A lifting arm has to swing freely beside the camera carrier of a sewer crawler. Design the pivot between them; there is one on each side, 120 a year.

Take the carrier's flat side as zero and measure outward. It has an M5 thread that a screw can enter by 9 mm. The arm holds a flanged polymer bush with an 8 mm bore: its 15 mm flange starts at 20 mm, and the bush ends at 27.5 mm. Leave about 0.2 mm of float at each end. A 16 mm washer, 3.5 mm thick and countersunk for M5, closes the outside. Another arm's edge passes 9.5 mm from the pivot's axis.

The arm turns through 95°, slowly. It pulls or pushes with up to 130 N across the pivot, most when the lift is lowest. Tightening the screw must never pinch the arm, and the arm's motion must not undo the screw. The joint is washed by sewage.

The screw should clamp something solid while the arm turns on it, so the pivot is a stepped sleeve. The M5 x 40 screw squeezes washer, sleeve and carrier into one stack, and the bush turns freely on the sleeve.

A 15 mm foot reaches out 19.8 mm and stops 0.2 mm short of the bush's flange. A 7.97 mm journal then runs to 27.7 mm, 0.2 mm past the bush. The hole is 5.1 mm, close round the screw.

The load acts about 23.8 mm from the carrier, a moment of 3.1 N m. On the wide foot, roughly 1.6 kN of clamping keeps the joint closed, which an M5 screw can give. A foot as narrow as the journal would need about 2.2 kN.

It is turned from 420 stainless, which gives the polymer bush a firm, smooth track, and is then blackened.

The part in CadQuery (millimetres):

```python
"""Outer pivot."""

import cadquery as cq

PLAY = 0.03
OUTER_X = 56
PIVOT_D = 8
SPACER_D = 15
PIVOT_BORE = 5.1
OUTER_BUSH = 7.5
ARM_FLOAT = 0.2
OUTER_END = OUTER_X + OUTER_BUSH - 1 + ARM_FLOAT
CRADLE_HALF = 35

seat = CRADLE_HALF
end = OUTER_END
arm = OUTER_X

r = (PIVOT_D - PLAY) / 2
shoulder = arm - 1 - ARM_FLOAT - seat

sleeve = (
    cq.Workplane("XY")
    .circle(SPACER_D / 2)
    .extrude(shoulder)
    .faces("<Z or >Z")
    .edges()
    .chamfer(0.5)
    .faces(">Z")
    .workplane(origin=(0, 0, 0))
    .circle(r)
    .extrude(end - seat - shoulder)
    .faces(">Z")
    .edges()
    .chamfer(0.3)
    .faces(">Z")
    .workplane(origin=(0, 0, 0))
    .hole(PIVOT_BORE)
)

result = sleeve
```
